Design the servo's output member, 500,000 a year. Z = 0 is the tip of the sensor's shaft, which it must turn without play and rest on.

- Shaft: 1.2 mm, flat 0.25 deep over the top 2.7 mm, facing +Y at mid-travel.
- Driving pinion: 7 teeth, module 0.4, 22.5°, shift +0.35, root radius 1.06, tip 1.9; centres 6.0 toward −Y; Z −4.5 to −0.4; 32 N.
- A free gear below ends at Z −4.2, radius 1.9; another wheel at Z −4.5.
- Bearing: bore 5, outside 8, inner ring 5.9 across, Z 0 to 2. Housing hole 5.2, up to Z 2.7.
- Horn: 20-tooth spline, 4.67 across, tip Z 6.1, 2 x 6 screw.
- Housing: radius 5.09. Its stop rib spans 130° about −Y, from radius 4.02 outward, Z −0.35 to 0.85. Travel is ±90°; stop about 5° beyond.

Loads: 0.147 N m, 14.7 N sideways at the tip, 20 N down.

Teeth, stop, journal and spline carry the same 0.147 N m, so they are one moulding in PA6-GF30. The spline's core, 4.25 outside and 1.7 inside, sees only about 10 MPa in torsion.

The wheel has 12 / 0.4 − 7 = 23 teeth and a 3.6 mm face. A ring-shaped recess 2.4 deep cores it from below. The hub ends 0.2 mm above the free gear, so a push on the horn goes into the shaft's tip.

The shaft's hole is round at its mouth. A ramp then turns the flat into line, and two small crush ribs with a land opposite grip by 0.075 mm, which removes the play.

A 4.97 journal slips into the bearing, and a shoulder stops 0.2 mm below it. The lug is 40° wide: 360 − 130 − 40 leaves 190° of movement. It bears on about 0.8 mm², 40 MPa at stall. The horn screw's pilot is 5.4 deep.

The model, in CadQuery:

```python
"""Output gear. Heights count from the servo's underside: the brief's Z = 0, the tip of the sensor's shaft, is at 23.6 here."""

from math import acos, cos, hypot, pi, radians, sin, tan
import cadquery as cq

UPPER_SEAM = 15.4
TURRET_Z = 26.3
CORNER_R = 0.4
LEAD_IN = 0.2
SLIP = 0.03  # on the diameter, where a journal, shaft or bush is pushed in with a finger
END_PLAY = 0.2  # of each gear stack, 0.04 to 0.36 at the limits
RIB_GRIP = 0.045  # a side
WELL_Z = UPPER_SEAM - 0.35  # floor under the gear train's first wheel
MESHES = ((0.2, 9, 49), (0.25, 9, 39), (0.4, 7, 23), (0.4, 7, 23))
WHEEL_FACES = (0.7, 1.2, 1.4, 3.6)
PRESSURE_ANGLE = (20, 20, 22.5, 22.5)
SHIFT = (0.7, 0.7, 0.35, 0.35)  # in modules, plus on pinions and minus on wheels
PINION_ADDENDUM = (0.75, 0.75, 0.9, 0.9)  # in modules
WHEEL_ADDENDUM = (1.35, 1.35, 1, 1)  # in modules
ROOT_GAP = (0.45, 0.25, 0.2, 0.2)  # in modules
BACKLASH = (0.055, 0.04, 0.04, 0.04)
TOOTH_CHAMFER = 0.2  # on the ends that slide into mesh
TIER_GAP = 0.3  # between one wheel and the next above
THRUST_PAD_H = 0.15
WHEEL_Z = [WELL_Z + THRUST_PAD_H + TIER_GAP * k + sum(WHEEL_FACES[:k]) for k in range(4)]
WHEEL_TOP = [z + face for z, face in zip(WHEEL_Z, WHEEL_FACES)]
WHEEL_R = [module * (teeth / 2 + WHEEL_ADDENDUM[k] - SHIFT[k]) for k, (module, _, teeth) in enumerate(MESHES)]
TIP_Z = 29.7
SPLINE_D = 4.67
SPLINE_ROOT_D = 4.25
SPLINE_TEETH = 20
HORN_PILOT = 1.7
HORN_PILOT_DEPTH = 5.4  # a 2 x 6 screw through the horn stays off the floor
SHOULDER_D = 5.6
WHEEL_RECESS = (3.2, 6, 2.4)  # inner and outer diameter, depth
HUB_Z = WHEEL_Z[3] + END_PLAY  # the free gear floats under the hub
LUG_ANGLE = 40
LUG_R = (4.08, 4.95)  # it runs beside the bearing's lower edge
LUG_ROOT_H = 0.3
STOP_GAP = END_PLAY + 0.05  # over wheel and lug
STOP_Z = WHEEL_TOP[3] + STOP_GAP
LUG_TOP = STOP_Z + 0.95
BEARING_BORE = 5
BEARING_Z = 23.6
POT_SHAFT = 1.2
POT_FLAT = 0.25
POT_TIP_Z = 23.6  # it enters the output gear before the teeth meet, and the gear seats on it
POT_GAP = 0.3  # from the foot of the shaft's flat to the ramp in the hole
POT_FLAT_L = 2.7
FLAT_RAMP = 0.7  # in the hole, where it turns the shaft's flat into line
FLAT_RIB = (0.15, RIB_GRIP, 0.6)  # two crush ribs take up the play at the flat: wide, grip, apart
LAND_GRIP = 0.03  # of the crush land behind the shaft, which keeps it against those ribs


def level(z):
    return cq.Workplane("XY", origin=(0, 0, z))


def polar(radius, angle):
    return radius * cos(angle), radius * sin(angle)


def sector(inner, outer, start, end):
    start, end = radians(start), radians(end)
    middle = (start + end) / 2
    return (
        cq.Workplane("XY")
        .moveTo(*polar(inner, start))
        .lineTo(*polar(outer, start))
        .threePointArc(polar(outer, middle), polar(outer, end))
        .lineTo(*polar(inner, end))
        .threePointArc(polar(inner, middle), polar(inner, start))
        .close()
    )


def flank_foot(base_r, root_r, half_gap):
    """The radius at which a full round root runs tangent into the involute; half_gap is the angle at the base circle."""
    if root_r < base_r * (1 - sin(half_gap)) / cos(half_gap):
        return base_r
    angle = 0.6  # pressure angle at the round's centre, by Newton's method
    for _ in range(8):
        angle -= (1 / cos(angle) - tan(angle) + angle - half_gap - root_r / base_r) * (1 + 1 / sin(angle))
    return base_r * hypot(1, angle - half_gap)


def involute_teeth(mesh, teeth, shift, addendum, dedendum, first):
    """Outline of a spur gear of that mesh, with round roots and one tooth pointing at the angle first."""
    module = MESHES[mesh][0]
    alpha, pitch_r, step = radians(PRESSURE_ANGLE[mesh]), module * teeth / 2, 2 * pi / teeth
    base_r = pitch_r * cos(alpha)
    tip_r, root_r = pitch_r + module * (shift + addendum), pitch_r + module * (shift - dedendum)
    half_at_base = (pi / 2 + 2 * shift * tan(alpha) - BACKLASH[mesh] / 2 / module) / teeth + tan(alpha) - alpha
    foot_r = flank_foot(base_r, root_r, step / 2 - half_at_base)
    radii = [foot_r + (tip_r - foot_r) * (k / 4) ** 1.5 for k in range(5)]
    flank = [(r, half_at_base - tan(acos(base_r / r)) + acos(base_r / r)) for r in radii]
    outline = cq.Workplane("XY").moveTo(*polar(foot_r, radians(first) - flank[0][1]))
    for k in range(teeth):
        middle = radians(first) + k * step
        rising = [polar(r, middle - half) for r, half in flank]
        falling = [polar(r, middle + half) for r, half in reversed(flank)]
        outline = (
            outline.spline(rising[1:], includeCurrent=True)
            .threePointArc(polar(tip_r, middle), falling[0])
            .spline(falling[1:], includeCurrent=True)
            .threePointArc(polar(root_r, middle + step / 2), polar(foot_r, middle + step - flank[0][1]))
        )
    return outline.close()


def wheel_plan(mesh):
    """The wheel of a mesh, with a gap toward its pinion."""
    teeth, dedendum = MESHES[mesh][2], PINION_ADDENDUM[mesh] + ROOT_GAP[mesh]
    return involute_teeth(mesh, teeth, -SHIFT[mesh], WHEEL_ADDENDUM[mesh], dedendum, (90 if mesh == 2 else -90) + 180 / teeth)


def toothed(plan, tip_r, start, end, size=TOOTH_CHAMFER):
    """Teeth from the height start to the height end, where they are chamfered."""
    length = abs(end - start)
    cone = cq.Solid.makeCone(
        tip_r - size + length, tip_r - size, length, cq.Vector(0, 0, start), cq.Vector(0, 0, end - start)
    )
    return plan.extrude(length).translate((0, 0, min(start, end))).intersect(cq.Workplane(obj=cone))


def lead_in(z, diameter, opens, size=LEAD_IN):
    """The cone that chamfers a central hole's mouth at height z; opens is 1 for a mouth that faces up, -1 for down."""
    cone = cq.Solid.makeCone(diameter / 2 + size, diameter / 2, size, cq.Vector(0, 0, z), cq.Vector(0, 0, -opens))
    return cq.Workplane(obj=cone)


tooth, spline_h, crown_r = 2 * pi / SPLINE_TEETH, TIP_Z - TURRET_Z, SPLINE_ROOT_D / 2 - 0.05

# Wheel, cored out from below round the hub that stands clear of the free gear, with the stop lug
recess = (
    level(WHEEL_Z[3])
    .circle(WHEEL_RECESS[1] / 2)
    .circle(WHEEL_RECESS[0] / 2)
    .extrude(WHEEL_RECESS[2])
    .faces(">Z")
    .edges()
    .fillet(CORNER_R)
)
gear = (
    toothed(wheel_plan(3), WHEEL_R[3], WHEEL_TOP[3], WHEEL_Z[3])
    .cut(recess)
    .cut(level(WHEEL_Z[3]).circle(WHEEL_RECESS[1] / 2).extrude(END_PLAY))
)
for inner, height in ((BEARING_BORE / 2, LUG_ROOT_H), (LUG_R[0], LUG_TOP - WHEEL_TOP[3])):
    lug = sector(inner, LUG_R[1], 90 - LUG_ANGLE / 2, 90 + LUG_ANGLE / 2).extrude(height)
    gear = gear.union(lug.translate((0, 0, WHEEL_TOP[3])))

# Shoulder, bearing journal and spline
shoulder = level(WHEEL_TOP[3]).circle(SHOULDER_D / 2).extrude(BEARING_Z - END_PLAY - WHEEL_TOP[3])
journal = (
    level(WHEEL_TOP[3])
    .circle((BEARING_BORE - SLIP) / 2)
    .extrude(TURRET_Z - WHEEL_TOP[3])
    .faces(">Z")
    .edges()
    .chamfer(LEAD_IN / 2)
)
corners = ((SPLINE_ROOT_D, -0.42), (SPLINE_D, -0.12), (SPLINE_D, 0.12), (SPLINE_ROOT_D, 0.42))
crown = cq.Solid.makeCone(crown_r + spline_h, crown_r, spline_h, cq.Vector(0, 0, TURRET_Z), cq.Vector(0, 0, 1))
spline = (
    level(TURRET_Z)
    .polyline([polar(d / 2, (k + part) * tooth) for k in range(SPLINE_TEETH) for d, part in corners])
    .close()
    .extrude(spline_h)
    .intersect(cq.Workplane(obj=crown))
)
gear = (
    gear.union(shoulder)
    .union(journal)
    .union(spline)
    .cut(level(TIP_Z).circle(HORN_PILOT / 2).extrude(-HORN_PILOT_DEPTH))
    .cut(lead_in(TIP_Z, HORN_PILOT, 1, LEAD_IN / 2))
)

# Hole for the potentiometer's shaft: round where that bends most, then a ramp up to the flat, its crush ribs and the land that faces them
flat_y, ramp_z, floor_z = POT_SHAFT / 2 - POT_FLAT, POT_TIP_Z - POT_FLAT_L + POT_GAP, POT_TIP_Z
flat = (
    cq.Workplane("YZ")
    .polyline([
        (flat_y + SLIP, floor_z),
        (flat_y + SLIP, ramp_z + FLAT_RAMP),
        (POT_SHAFT / 2 + SLIP, ramp_z),
        (POT_SHAFT / 2 + SLIP, floor_z),
    ])
    .close()
    .extrude(POT_SHAFT, both=True)
)
gear = gear.cut(level(HUB_Z).circle((POT_SHAFT + SLIP) / 2).extrude(floor_z - HUB_Z).cut(flat))

rib_y, rib_z = flat_y - FLAT_RIB[1], ramp_z + FLAT_RAMP
for side in (-1, 1):
    rib = (
        cq.Workplane("YZ")
        .workplane(offset=side * FLAT_RIB[2] / 2)
        .polyline([(rib_y, floor_z), (rib_y, rib_z + FLAT_RAMP), (flat_y + SLIP, rib_z), (flat_y + SLIP, floor_z)])
        .close()
        .extrude(FLAT_RIB[0] / 2, both=True)
    )
    gear = gear.union(rib)

land_y, wall_y = LAND_GRIP - POT_SHAFT / 2, -POT_SHAFT / 2 - SLIP
land = (
    cq.Workplane("YZ")
    .polyline([(land_y, floor_z), (wall_y, floor_z), (wall_y, rib_z), (land_y, rib_z + FLAT_RAMP)])
    .close()
    .extrude(POT_SHAFT / 2, both=True)
)
gear = gear.union(land).cut(lead_in(HUB_Z, POT_SHAFT + SLIP, -1, LEAD_IN / 2))

result = gear
```
